Each laser rangefinder on a site robot is turned by a small upright drive, and this is the drive's housing. It slides up into a square pocket of 40.3 mm in an arm; heights are from its lower end. Inside, a bearing block reaches to 64 mm and an end cap closes the bottom; both are cut to suit the housing, but the block needs a round recess of 33.2 mm. M2.5 screws hold the cap at 12.5 mm and the block at 60.5 mm, 14 mm to each side of the middle on front and back; two more come through the arm at 40 mm on the outer side, also 14 mm from the middle. Two 1.5 mm leads leave on the inner side at 7 mm. An end stop strikes the outside near the top with 76 N, 15.8 mm from the middle of a side; outdoors, 40 a year.

A square pocket and a square inside point to stock tube: 40 x 40 x 2 mm in aluminium 6063, sawn to 64 mm and drilled. Milling the same shape from solid would gain nothing.

The 2 mm wall leaves 36 mm inside. A block with slight play still keeps more than 1 mm of metal round its 33.2 mm recess. The wall is also just thick enough for countersunk M2.5 heads, whose seats go 1.35 mm deep. They have to be flush, because the upper four pass through the pocket, where there is only 0.15 mm a side.

The two holes for the arm's screws are plain, 2.9 mm: these screws go on into the block, and clamp the wall between block and arm. A 6 mm hole lets the leads out, with room for a bush against the sharp edge. The stop's 76 N (the drive's peak of 1.2 N m on a lever of 15.8 mm) lands beside a corner, where the tube is stiffest and the block backs it.

The part in build123d (millimetres):

```python
"""Pan case."""

import math
from build123d import *

TOWER_LEAD_Z = 78
PAN_Z, PAN_CASE, PAN_WALL, PAN_H = 71, 40, 2, 64
PAN_SCREW_X, PAN_SCREW_Z, PAN_MOUNT_Z = 14, (12.5, 60.5), 40
PAN_LEAD_D = 6
CLEARANCE = {2: 2.4, 2.5: 2.9, 3: 3.4, 4: 4.5, 5: 5.5, 6: 6.6}
SUNK_HEAD = 2.24  # times the thread, ISO 10642
CENTRE = [(0, 0)]
CUT = Mode.SUBTRACT
FACE_ON, SIDE_ON = Plane.XZ, Plane.YZ  # (x, z) with heights toward -y; (y, z) with heights toward +x


def corners_of(width, height):
    return [(sx * width / 2, sy * height / 2) for sx, sy in ((-1, -1), (1, -1), (1, 1), (-1, 1))]


def shifted(spots, *origins):
    return [(ox + x, oy + y) for ox, oy in origins for x, y in spots]


def outline(corners):
    """A face inside corners (x, y) or (x, y, radius)."""
    marks = []
    for before, here, after in zip([corners[-1], *corners], corners, [*corners[1:], corners[0]]):
        p, radius = Vector(*here[:2]), here[2] if len(here) > 2 else 0
        a, b = (Vector(*before[:2]) - p).normalized(), (Vector(*after[:2]) - p).normalized()
        half = math.radians(a.get_angle(b)) / 2
        marks.append([p + a * radius / math.tan(half), p + (a + b).normalized() * radius * (1 / math.sin(half) - 1), p + b * radius / math.tan(half)] if radius else [p])
    return joined(marks)


def joined(marks):
    """A face from points and three-point arcs, with straight lines between them."""
    edges = []
    for mark, following in zip(marks, [*marks[1:], marks[0]]):
        edges += [Edge.make_three_point_arc(*mark)] if len(mark) == 3 else []
        edges += [Edge.make_line(mark[-1], following[0])] if (mark[-1] - following[0]).length > 1e-6 else []
    return Face(Wire(edges))


def oblong(width, height, radius=0, at=(0, 0)):
    return outline([(x, y, radius) for x, y in shifted(corners_of(width, height), at)])


def pad(faces, low, high, on=Plane.XY, mode=Mode.ADD):
    """Extrudes one sketch or several between two heights over a plane."""
    extrude([on.offset(min(low, high)) * f for f in (faces if isinstance(faces, list) else [faces])], abs(high - low), dir=on.z_dir, mode=mode)


def rods(d, low, high, spots=CENTRE, on=Plane.XY, mode=Mode.ADD):
    with Locations(*[on.location * Pos(x, y, (low + high) / 2) for x, y in spots]):
        Cylinder(d / 2, abs(high - low), mode=mode)


def holes(d, low, high, spots=CENTRE, on=Plane.XY):
    rods(d, low, high, spots, on, CUT)


def countersunk(d, mouth, end, spots=CENTRE, on=Plane.XY):
    """Through holes for ISO 10642 heads."""
    depth, way = (SUNK_HEAD * d - CLEARANCE[d]) / 2, math.copysign(1, end - mouth)
    holes(CLEARANCE[d], mouth, end, spots, on)
    with Locations(*[on.location * Pos(x, y, mouth + way * depth / 2) * Rot(90 - 90 * way, 0, 0) for x, y in spots]):
        Cone(SUNK_HEAD * d / 2, CLEARANCE[d] / 2, depth, mode=CUT)


PAN_FACE_SCREWS = [(x, z) for z in PAN_SCREW_Z for x in (-PAN_SCREW_X, PAN_SCREW_X)]
PAN_MOUNT_SCREWS = [(y, PAN_MOUNT_Z) for y in (-PAN_SCREW_X, PAN_SCREW_X)]
PAN_LEAD_Z = TOWER_LEAD_Z - PAN_Z

half, inner = PAN_CASE / 2, PAN_CASE / 2 - PAN_WALL
with BuildPart() as case:
    pad(oblong(PAN_CASE, PAN_CASE) - oblong(2 * inner, 2 * inner), 0, PAN_H)
    for s in (-1, 1):
        countersunk(2.5, s * half, s * inner, PAN_FACE_SCREWS, FACE_ON)
    holes(CLEARANCE[2.5], inner, half, PAN_MOUNT_SCREWS, SIDE_ON)
    holes(PAN_LEAD_D, -half, -inner, [(0, PAN_LEAD_Z)], SIDE_ON)

result = case.part
```
